This piece closes the top of the base on the right-hand side of a ride-on chair, between two wheel covers. Coordinates: x outward from the machine's vertical axis, y along the side, symmetrical about y = 0.

- It rests on aluminium tongues whose top is 187 mm above the floor. They take 3.5 mm tapping screws at x = 396, y = ±185 and ±205 mm.
- The rail under the tongues covers x = 388 to 404 mm.
- The cover panels beside it are 3 mm thick and rest at the same height. Their edges run from (389, ±211) to (449, ±271) mm.
- Below its outer edge stands a 3 mm ABS wall that it must hold. The wall's outer face lies at x = 517.8 for y within ±206 mm, then turns back 45 degrees.
- Nobody stands on it. One a year.

A flat lid that carries a light wall needs no bends, so I cut it with a router; a laser would melt the edges of ABS and drive off toxic fumes, hydrogen cyanide among them. The sheet is 3 mm ABS. That thickness brings it level with the covers, and ABS glues to the ABS wall; the two then lift off as one unit.

The outline follows what surrounds it. The outer edge lies over the wall's outer face, with corners at y = ±206 mm, so the top of the wall between the covers is available for glue. The slanting sides stay 1 mm off the cover panels, which lets the lid drop in without rubbing. The inner edge ends in line with the rail's inner side at x = 388 mm.

Four 3.9 mm holes take the 3.5 mm screws from above, where a screwdriver reaches them.

The part in FreeCAD (millimetres):

```python
"""Right bumper top. z = 0 is its underside, 187 mm above the floor."""

import math
import FreeCAD as App
import Part
from FreeCAD import Vector

BAR_L = 15.875
CLEAR = {2.9: 3.2, 3: 3.4, 3.5: 3.9, 4: 4.5, 5: 5.5, 6: 6.6, 8: 9, 10: 11}
SKIN = 3
COVER_OUT = 509
COVER_HALF = 126
BUMPER_CORNER = 219
RING_AT = 396
RING_SCREWS = (185, 205)
BOTH = (-1, 1)


def mirrored(half):
    return [*half, *[(x, -y) for x, y in reversed(half) if y]]


def outline(points):
    corners = [Vector(x, y, 0) for x, y in points]
    return Part.Face(Part.makePolygon([*corners, corners[0]]))


def slanted(r, s):
    """The x and y of a point that lies r out along the wheel cover's middle line, 45 degrees from x, and s across it toward x."""
    return (r + s) / math.sqrt(2), (r - s) / math.sqrt(2)


BUMPER_OUT = COVER_OUT + SKIN
BUMPER_OUTER_CORNER = slanted(BUMPER_OUT, BUMPER_CORNER + SKIN * math.tan(math.radians(22.5)))

edge = COVER_HALF + 1
top = outline(mirrored([slanted((RING_AT - BAR_L / 2) * math.sqrt(2) - edge, edge), slanted(BUMPER_OUT, edge), BUMPER_OUTER_CORNER])).extrude(Vector(0, 0, SKIN))
holes = [Part.makeCylinder(CLEAR[3.5] / 2, SKIN, Vector(RING_AT, s * y, 0)) for s in BOTH for y in RING_SCREWS]

result = top.cut(holes)
Part.show(result)
```
